This is the link between a robot's roll joint and its wrist, with six leads running through it. Take z = 0 at the joint's output face. That is a disc 110 mm across with twelve M5 threads on a 100 mm circle and a 5 mm dowel hole on the same circle, at y = -50; the joint's fixed case begins 4 mm behind it. A cable tube's flange, 62 mm across and 4 mm thick, stands on the disc. On it lie the heads of four M4 screws, 4 mm high on a 52 mm circle, and a liner's collar, 44 mm across, which needs 5 mm. At z = 345 is the wrist's face, with a 56 mm bore 5 mm deep, ten M5 threads on an 82 mm circle and a 5 mm dowel hole at x = -41. A rubber bush there, 45 mm across and 12 long, holds the leads within a 34 mm circle. To set the joint to zero, a 4 mm gauge key drops into a notch in the fixed housing's face, at y = 88 and z = -35, and into one that this part needs at its rear edge, toward +y. Bending reaches 380 N m at the joint and 150 N m at the wrist, torque 210 N m. Keep it light, for the shoulder carries it at full stretch. Yearly need: 400.

Weight out here loads the shoulder, so the tube is A356, sand-cast on one core and treated to T6. Only its ends are machined.

The shank tapers from 88 to 70 mm across, as the bending does, with a wall of 6.6 mm near the joint and 7.4 mm near the wrist. Near the joint 380 N m gives about 12 MPa, so a wall that casts soundly is already strong enough. The bore narrows to 40 mm at both ends, which still passes the leads.

The rear flange is 118 mm across and 13 thick. Its rim reaches 3 mm over the output disc to centre the tube and stays 1 mm off the fixed case. A recess 9 mm deep clears the cable tube's flange and the collar. The front flange is only 92 mm across, so a straight key for the rear screws, at radius 50, passes outside it. A 56 mm spigot, 4 mm long, centres the wrist, and a 44 mm seat in its nose grips the bush.

CAD program (FreeCAD, mm):

```python
"""Forearm tube."""

import math
import FreeCAD as App
import Part
from FreeCAD import Vector

Z = Vector(0, 0, 1)


def polar(r, angle):
    return r * math.cos(math.radians(angle)), r * math.sin(math.radians(angle))


def ring(count, circle):
    return [polar(circle / 2, 360 * (k + 0.5) / count) for k in range(count)]


CLEAR = {3: 3.4, 4: 4.5, 5: 5.5, 6: 6.6, 8: 9, 10: 11, 14: 15.5, 16: 18}
PLAY = 0.04  # comes off every spigot and keyed shaft
PRESS = 0.02  # comes off the bores of press fits
LEAD_IN = 0.5
NOTCH = 4
FOREARM = 700

WAVE_J4_OUTPUT = 110
WAVE_J4_SEAT = 35
WAVE_J4_OUT_HOLES = (12, 100, 5)  # count, circle, screw
WAVE_J4_DOWEL = (5, 12)
WAVE_J4_DOWEL_AT = (-50, 0)
ELBOW_FRONT = 135
GUIDE_FLANGE = (62, 4)
LINER_ROOM = 5
NECK_X = -185  # from the wrist centre
TUBE_LENGTH = FOREARM + NECK_X - ELBOW_FRONT - WAVE_J4_SEAT
TUBE_R, TUBE_WALL = (44, 35), 7
TUBE_FLANGES = (118, 13), (92, 9)  # diameter, thickness; a straight driver passes the front one to the screws of the rear one
TUBE_RIM, TUBE_SPIGOT = 3, (56, 4)
TUBE_BORE = 40
BUSH_SEAT = (44, 10)
NECK_DOWEL_AT = (-41, 0)


def revolved(points):
    """A solid about z from its half section (r, z)."""
    section = [Vector(r, 0, z) for r, z in points]
    return Part.Face(Part.makePolygon(section + section[:1])).revolve(Vector(0, 0, 0), Z, 360)


def drill(spots, d, depth, z, inward):
    return [Part.makeCylinder(d / 2, depth, Vector(x, y, z), inward) for x, y in spots]


(REAR_FLANGE_D, REAR_FLANGE), (FRONT_FLANGE_D, FRONT_FLANGE) = TUBE_FLANGES
TUBE_SEATS = 45.2, 36.2  # the flanges are faced for the screws from these radii outward


def tube_section():
    """The forearm tube's half section, as turned."""
    front, guide = TUBE_LENGTH - FRONT_FLANGE, GUIDE_FLANGE[0] / 2 + 0.5
    bore, spigot, nose = TUBE_BORE / 2, (TUBE_SPIGOT[0] - PLAY) / 2, TUBE_LENGTH + TUBE_SPIGOT[1]
    rear_r, front_r, (rear_seat, front_seat) = REAR_FLANGE_D / 2, FRONT_FLANGE_D / 2, TUBE_SEATS
    shank = [(rear_seat, REAR_FLANGE + 2.5), (TUBE_R[0], REAR_FLANGE + 6), (TUBE_R[1], front - 7), (front_seat, front - 2.5)]
    inside = [(bore, front - 4), (TUBE_R[1] - TUBE_WALL, front - 20), (TUBE_R[0] - TUBE_WALL, REAR_FLANGE + 20), (bore, REAR_FLANGE + 2)]
    depth, rim, seat, c = GUIDE_FLANGE[1] + LINER_ROOM, WAVE_J4_OUTPUT / 2, BUSH_SEAT[0] / 2, LEAD_IN
    return [(rear_r, -TUBE_RIM), (rear_r, REAR_FLANGE), (rear_seat, REAR_FLANGE), *shank, (front_seat, front), (front_r, front), (front_r, TUBE_LENGTH),
            (spigot, TUBE_LENGTH), (spigot, nose - c), (spigot - c, nose), (seat + 2 * c, nose), (seat, nose - 2 * c), (seat, nose - BUSH_SEAT[1]), (bore, nose - BUSH_SEAT[1]), *inside,
            (bore, depth), (guide, depth), (guide, c), (guide + c, 0), (rim, 0), (rim, c - TUBE_RIM), (rim + c, -TUBE_RIM)]


tube = revolved(tube_section())

# zero notch across the rim of the rear flange
notch = Part.makeBox(NOTCH, 3, 24, Vector(-NOTCH / 2, REAR_FLANGE_D / 2 - 3, 5 - 24 / 2))

rear_depth, front_depth = REAR_FLANGE + 1, FRONT_FLANGE + 1
rear_holes = drill(ring(*WAVE_J4_OUT_HOLES[:2]), CLEAR[5], rear_depth, 0, Z)
front_holes = drill(ring(10, 82), CLEAR[5], front_depth, TUBE_LENGTH, -Z)

dowel_d = WAVE_J4_DOWEL[0] - PRESS
dowels = (drill([(WAVE_J4_DOWEL_AT[1], WAVE_J4_DOWEL_AT[0])], dowel_d, rear_depth, 0, Z)
          + drill([NECK_DOWEL_AT], dowel_d, front_depth, TUBE_LENGTH, -Z))

result = tube.cut([notch] + rear_holes + front_holes + dowels)
Part.show(result)
```
